Each padlock comes with two of these, 400,000 a year in all. The key lifts five pins to the right heights and turns the lock. Heights count from the blade's back edge, depths from the plug's face.

- Keyway: 2.3 mm wide down to 4.55 mm, then 1.2 mm wide and flush with one side, with its floor at 7.05 mm. On that same side a rib 1.2 mm high and 0.7 mm deep is centred at 1.85 mm.
- Nothing may reach deeper than 19.95 mm, where a clip sits.
- Pins at depths 3.8, 6.5, 9.2, 11.9 and 14.6 mm, with 45° points 0.8 mm wide. This code needs blade heights of 5.2, 6.2, 6.2, 5.2 and 4.7 mm.
- The plug's face, 10.2 mm across and centred at a height of 4.75 mm, must set the depth.
- Turned by finger and thumb with up to 0.5 N·m, and carried on a split ring of 0.9 mm wire.
- Pocket wear and rain.

Hard brass strip, C260, 2 mm thick, blanks and cuts cleanly, and nickel plating takes the pocket wear.

The blade is 6.5 mm high and 19.8 mm long, just short of the clip. A groove 1.5 mm wide and 0.7 mm deep passes the rib. On the other side a rebate leaves 0.9 mm for the narrow part of the keyway. Both give 0.15 mm of play and run straight, so plain cutters mill them.

The tip slopes at 45° to lift the pins. The cuts have 1.2 mm floors, wider than the pins' points, and 45° flanks, so the pins ride out again on withdrawal. A shoulder below the blade stops on the plug's face and fixes the depth of every cut.

At 0.5 N·m the 19.8 mm round head asks about 25 N from finger and thumb. A 5.5 mm hole lets two turns of the ring's wire swing freely. The head's edges are rounded 0.3 mm, and a shallow panel is coined into each side.

The part in OpenSCAD (millimetres):

```openscad
/*
Key.

The origin is the head's centre, on the rebated face, and the blade points to -X.
The blade's back edge is at y = 3.4, and the shoulder meets the plug's face at x = -14.5.
The WAY and WARD sizes count from the plug's axis, 4.75 mm below the back edge.
*/

$fn = 96;
eps = 0.01;

WAY_LEFT = -0.6;
WAY_RIGHT = 1.7;
WAY_LEDGE = 0.2;
WARD_X = 0.1;
WARD_Y = 2.9;
WARD_W = 1.2;
// thickness, and its place in the keyway
KEY_T = 2;
KEY_BACK = 4.75;
KEY_PLAY = 0.15;
HEAD_D = 19.8;
HEAD_HOLE_D = 5.5;
HEAD_HOLE_X = 3.9;
HEAD_EDGE = 0.3;
PANEL_D = 17.8;
PANEL_FROM = -7.3;
PANEL_DEPTH = 0.25;
PANEL_SLOPE = 60;
COLLAR_D = 7;
SHOULDER_X = -14.5;
SHOULDER_Y = -5.7;
SHOULDER_TIP = 1.7;
SHOULDER_FOOT = 2.7;
SHOULDER_R = 0.9;
NECK_X = -13.5;
NECK_TOP = 3.6;
NECK_BOTTOM = -4;
NECK_R = 1.8;
BACK_Y = 3.4;
BLADE_L = 19.8;
BLADE_H = 6.5;
TIP_DROP = 2;
TIP_LAND = 0.9;
// the series of key pins, and of the cuts that suit them
SHORT = 0;
HALF_SHORT = 1;
MEDIUM = 2;
LONG = 3;
EXTRA_LONG = 4;
SIZES = [SHORT, HALF_SHORT, MEDIUM, LONG, EXTRA_LONG];
CODE = [MEDIUM, SHORT, SHORT, MEDIUM, LONG];  // this lock's: each lock is cut and pinned to the next code of the list
// the blade's height under a short pin, and the step from size to size
CUT_TOP = 6.2;
CUT_STEP = 0.5;
FIRST_CUT = 3.8;
CUT_PITCH = 2.7;
CUT_FLAT = 1.2;
CUT_SLOPE = 45;
// groove and rebate run out with their cutters
RUN_OUT_X = -14;
RUN_OUT_D = 20;
AXIS_Y = BACK_Y - KEY_BACK;
FLUTE_Y = AXIS_Y + WARD_Y;
FLUTE_W = WARD_W + 2 * KEY_PLAY;
FLUTE_DEPTH = WARD_X - WAY_LEFT;
// on the far side
REBATE_Y = AXIS_Y + WAY_LEDGE + KEY_PLAY;
REBATE_DEPTH = WAY_RIGHT + WAY_LEFT;
PINS = [0 : len(CODE) - 1];
PIN_DEPTHS = [for (i = PINS) FIRST_CUT + i * CUT_PITCH];
CUT_HEIGHTS = [for (size = SIZES) CUT_TOP - size * CUT_STEP];
CUT_ROOTS = [for (i = PINS) [SHOULDER_X - PIN_DEPTHS[i], BACK_Y - CUT_HEIGHTS[CODE[i]]]];

// The round edges, as [inset, z] from the near face to the far one.
EDGE_LAYERS = concat(
    [for (a = [0 : 15 : 90]) [HEAD_EDGE * (1 - sin(a)), HEAD_EDGE * (1 - cos(a))]],
    [for (a = [90 : -15 : 0]) [HEAD_EDGE * (1 - sin(a)), KEY_T - HEAD_EDGE * (1 - cos(a))]]
);

// Points of an arc; skip leaves out that many at each end.
function arc(centre, r, from, to, skip = 0) =
    let (n = ceil(abs(to - from) / 360 * $fn))
    [for (i = [skip : n - skip])
        let (a = from + (to - from) * i / n)
        centre + r * [cos(a), sin(a)]];

// A solid from a counterclockwise outline, drawn in by the inset of each [inset, z] layer.
module layered(outline, layers) {
    n = len(outline);
    top = (len(layers) - 1) * n;
    normals = [for (i = [0 : n - 1])
        let (d = outline[(i + 1) % n] - outline[i])
        [-d[1], d[0]] / norm(d)];
    mitres = [for (i = [0 : n - 1])
        let (a = normals[(i + n - 1) % n], b = normals[i])
        (a + b) / (1 + a * b)];
    points = [for (layer = layers, i = [0 : n - 1])
        concat(outline[i] + layer[0] * mitres[i], layer[1])];
    sides = [for (k = [0 : len(layers) - 2], i = [0 : n - 1], half = [0, 1])
        let (j = (i + 1) % n, low = k * n, high = low + n)
        half == 0 ? [low + i, high + i, high + j] : [low + i, high + j, low + j]];
    polyhedron(
        points = points,
        faces = concat(
            [[for (i = [0 : n - 1]) i]],
            sides,
            [[for (i = [n - 1 : -1 : 0]) top + i]]
        ),
        convexity = 6
    );
}

function key_outline() =
    let (
        tip = SHOULDER_X - BLADE_L,
        ramp = BLADE_H - TIP_DROP - TIP_LAND,
        slope = atan2(NECK_BOTTOM - SHOULDER_Y, SHOULDER_FOOT - SHOULDER_TIP),
        reach = HEAD_D / 2 + NECK_R,
        upper_y = NECK_TOP + NECK_R,
        lower_y = NECK_BOTTOM - NECK_R,
        upper = [-sqrt(pow(reach, 2) - pow(upper_y, 2)), upper_y],
        lower = [-sqrt(pow(reach, 2) - pow(lower_y, 2)), lower_y]
    )
    concat(
        // neck and blade
        arc(upper, NECK_R, atan2(-upper[1], -upper[0]), -90),
        [
            [NECK_X, NECK_TOP], [SHOULDER_X, BACK_Y], [tip + TIP_DROP, BACK_Y],
            [tip, BACK_Y - TIP_DROP], [tip, BACK_Y - TIP_DROP - TIP_LAND],
            [tip + ramp, BACK_Y - BLADE_H], [SHOULDER_X, BACK_Y - BLADE_H]
        ],
        // shoulder
        arc([SHOULDER_X + SHOULDER_R, SHOULDER_Y + SHOULDER_R], SHOULDER_R, 180, 270),
        arc([SHOULDER_X + SHOULDER_TIP - SHOULDER_R * tan(slope / 2), SHOULDER_Y + SHOULDER_R],
            SHOULDER_R, 270, 270 + slope),
        arc([SHOULDER_X + SHOULDER_FOOT + NECK_R * tan(slope / 2), lower_y],
            NECK_R, 90 + slope, 90),
        // head
        arc(lower, NECK_R, 90, atan2(-lower[1], -lower[0])),
        arc([0, 0], HEAD_D / 2, atan2(lower[1], lower[0]), atan2(upper[1], upper[0]), skip = 1)
    );

module key_plate() {
    hole_r = HEAD_HOLE_D / 2;
    difference() {
        layered(key_outline(), EDGE_LAYERS);
        translate([HEAD_HOLE_X, 0, 0])
            rotate_extrude()
                polygon(concat(
                    [[0, -eps], [hole_r + HEAD_EDGE, -eps]],
                    [for (layer = EDGE_LAYERS) [hole_r + layer[0], layer[1]]],
                    [[hole_r + HEAD_EDGE, KEY_T + eps], [0, KEY_T + eps]]
                ));
    }
}

// The panel's rim, a circle with one flat and rounded corners.
function panel_outline() =
    let (
        corner_x = PANEL_FROM + NECK_R,
        reach = PANEL_D / 2 - NECK_R,
        corner_y = sqrt(pow(reach, 2) - pow(corner_x, 2)),
        rim = atan2(corner_y, corner_x)
    )
    concat(
        arc([corner_x, corner_y], NECK_R, rim, 180),
        arc([corner_x, -corner_y], NECK_R, 180, 360 - rim),
        arc([0, 0], PANEL_D / 2, -rim, rim, skip = 1)
    );

module panel() {
    spread = tan(PANEL_SLOPE);
    inset = PANEL_DEPTH * spread;
    over = 2 * eps;
    difference() {
        layered(panel_outline(), [[0, -eps], [0, 0], [inset, PANEL_DEPTH]]);
        // collar
        translate([HEAD_HOLE_X, 0, -over])
            cylinder(
                h = PANEL_DEPTH + 2 * over,
                r1 = COLLAR_D / 2 - over * spread,
                r2 = COLLAR_D / 2 + inset + over * spread
            );
    }
}

// The key as coined: round edges, and a sunk panel in each side of the head.
module key_blank() {
    difference() {
        key_plate();
        panel();
        translate([0, 0, KEY_T]) mirror([0, 0, 1]) panel();
    }
}

// A slot along the blade, centred on y, with its round end at RUN_OUT_X.
module run_out(y, z, w) {
    hull()
        for (x = [RUN_OUT_X, RUN_OUT_X - 2 * BLADE_L])
            translate([x, y, z])
                rotate([90, 0, 0])
                    cylinder(h = w, d = RUN_OUT_D, center = true, $fn = 192);
}

module flute() {
    run_out(FLUTE_Y, KEY_T - FLUTE_DEPTH + RUN_OUT_D / 2, FLUTE_W);
}

module rebate() {
    run_out(REBATE_Y - BLADE_H / 2, REBATE_DEPTH - RUN_OUT_D / 2, BLADE_H);
}

module notch() {
    root_half = CUT_FLAT / 2;
    mouth_half = root_half + CUT_PITCH / tan(CUT_SLOPE);
    translate([0, 0, -eps])
        linear_extrude(KEY_T + 2 * eps)
            polygon([
                [-root_half, 0], [root_half, 0],
                [mouth_half, -CUT_PITCH], [-mouth_half, -CUT_PITCH]
            ]);
}

module key() {
    difference() {
        key_blank();
        flute();
        rebate();
        for (root = CUT_ROOTS)
            translate(root) notch();
    }
}

key();
```
